Please design the top that closes a small electrics housing for work 30 m down in a fuel pool. The housing stays at one atmosphere, so the water presses on the top with 0.3 MPa.

It sits on four upright walls of 304 stainless plate, 8 mm thick. Their outer faces form a rectangle of 360 × 290 mm and their upper edges lie in one plane. Nothing supports the top between them. Cables and connectors go through other faces. The top is never removed from the walls; the whole cover lifts off for service. Pool water wets the outside, at 0 to 50 °C. We build two a year.

This is a pressure plate with a free span of 344 × 274 mm. The walls are 304 and the joint is permanent, so the top is 304 as well, welded to them all round. That gives a tight seam with no seal to age.

Thickness is the one real choice. At 10 mm, taken as simply supported on the walls, the plate sees about 0.40 × 0.3 × 274² / 10² = 90 MPa, less than half the yield of 304. It sinks about 0.6 mm at the middle.

The outline is 360 × 290 mm, flush with the walls' outer faces, so the plate covers their full thickness. There are no holes, because every hole would be one more place to seal. Laser cutting gives the whole shape in one step, and the plate is pickled together with the welded cover.

The model, in build123d:

```python
"""Top box hood."""

from build123d import *

BOX_L = 360
BOX_W = 290
BOX_T = 10
CUT = Mode.SUBTRACT


def span(x0, x1, y0, y1, mode=Mode.ADD, r=0):
    """A rectangle in the open sketch."""
    with Locations(((x0 + x1) / 2, (y0 + y1) / 2)):
        if r:
            RectangleRounded(abs(x1 - x0), abs(y1 - y0), r, mode=mode)
        else:
            Rectangle(abs(x1 - x0), abs(y1 - y0), mode=mode)


def discs(points, d, mode=Mode.ADD):
    with Locations(*points):
        Circle(d / 2, mode=mode)


w = BOX_L
h = BOX_W
t = BOX_T
r = 0
holes = ()
d = 0
window = None

with BuildPart() as plate:
    with BuildSketch():
        span(-w / 2, w / 2, -h / 2, h / 2, r=r)
        if window:
            RectangleRounded(*window, 8, mode=CUT)
        if holes:
            discs(holes, d, CUT)
    extrude(amount=t)

result = plate.part
```
